- One of a pair of wheels on a common axle that press a rubber track to the ground, one each side of its guide horns.
- Datum: the outer face of the axle bearing's inner ring, z = 0, outward positive.
- Axle end: 19.04 mm diameter, 27 long from z = 0. It turns with the wheel.
- Bearing inner ring: 28.6 mm outside. Round it, flush at z = 0, stands a fixed hub of 62 mm that must not be touched.
- Track: running surface 64 mm from the axis; horns reach to z 8, the track's edge lies at z 47. A fixed plate stands at z 53.
- A closing cap with a 40.08 mm spigot, 5 long, and a 48 mm flange shuts the outer end.
- Load 700 N on one wheel, at about 125 rpm, in grit and water.
- 2400 a year.

At 2400 a year a pattern pays off, and a disc with a thick hub and thin web would waste bar stock. So the wheel is sand-cast in ductile iron, which takes knocks from stones; only the bore and the hub's ends are machined. The tread stays as cast, and a straight cylinder without draft would tear the sand as the pattern is lifted. So the tread has 2° each way from a parting line at z 22, which takes its radius from 64 there to 63.6 at both edges. The track's rubber takes up the 0.4 mm.

The rim is 64 in radius at the parting line and 24 wide, from z 10 to 34. That leaves 2 mm to the horns and keeps the rim wholly on the track. A 6 mm web joins it to the hub.

The bore is reamed to 19, so the 19.04 axle is a press fit and needs no key. At the inner end the hub is cut back 3 mm outside a 27 mm nose. The nose alone meets the bearing's inner ring, and the rest clears the fixed hub. At the outer end a 40 mm seat, 6 deep, takes the cap's 5 mm spigot, so the cap's flange closes on the hub before the spigot bottoms.

The model, in OpenSCAD:

```openscad
// Roller wheel.

$fn = 180;

ROLLER_R = 64;
ROLLER_W = 24;
TREAD_FALL = 0.42;  // 2 degrees of draft, from the parting line at the tread's middle to each edge
HUB_W = 36;
// from the track's middle to the rim; hub length; cap seat
ROLLER_RIM = 28;
ROLLER_HUB_L = 34;
ROLLER_CAP_D = 40;
ROLLER_SEAT_L = 28;
ROLLER_SEAT_D = 19;

eps = 0.01;
arc_steps = 16;

function unit(v) = v / norm(v);

// Points of the arc that rounds corner c, between its neighbours p and n.
function fillet(p, c, n, r) =
    let (
        u = unit(p - c),
        v = unit(n - c),
        half = acos(u * v) / 2,
        centre = c + unit(u + v) * r / sin(half),
        start = c + u * r / tan(half) - centre,
        from = atan2(start.y, start.x),
        turn = sign(u.y * v.x - u.x * v.y) * (180 - 2 * half)
    )
    [for (i = [0 : arc_steps])
        let (t = from + turn * i / arc_steps)
        centre + r * [cos(t), sin(t)]];

// A face from corners [x, y] or [x, y, radius].
module outline(corners) {
    k = len(corners);
    xy = [for (c = corners) [c[0], c[1]]];
    polygon([for (i = [0 : k - 1])
        each len(corners[i]) > 2
            ? fillet(xy[(i + k - 1) % k], xy[i], xy[(i + 1) % k], corners[i][2])
            : [xy[i]]]);
}

// Profiles are (radius, height) corners, revolved about z.
module roller_casting() {
    a = ROLLER_RIM - HUB_W / 2;
    b = a + ROLLER_W;
    outline([
        [0, 0],
        [21, 0],
        [22, a + 6, 3],
        [58, a + 6, 2],
        [59, a],
        [ROLLER_R - TREAD_FALL, a],
        [ROLLER_R, a + ROLLER_W / 2],
        [ROLLER_R - TREAD_FALL, b],
        [59, b],
        [58, a + 12, 3],
        [29, a + 12, 3],
        [28, ROLLER_HUB_L],
        [0, ROLLER_HUB_L]
    ]);
}

module bore() {
    cap = ROLLER_CAP_D / 2;
    r = ROLLER_SEAT_D / 2;
    outline([
        [-eps, -eps],
        [r + 0.5 + eps, -eps],
        [r, 0.5],
        [r, ROLLER_SEAT_L],
        [cap, ROLLER_SEAT_L],
        [cap, ROLLER_HUB_L - 0.5],
        [cap + 0.5 + eps, ROLLER_HUB_L + eps],
        [-eps, ROLLER_HUB_L + eps]
    ]);
}

rotate_extrude()
    difference() {
        roller_casting();
        bore();
        // leaves a nose for the bearing's inner ring
        translate([13.5, -eps])
            square([35 - 13.5, 3 + eps]);
    }
```
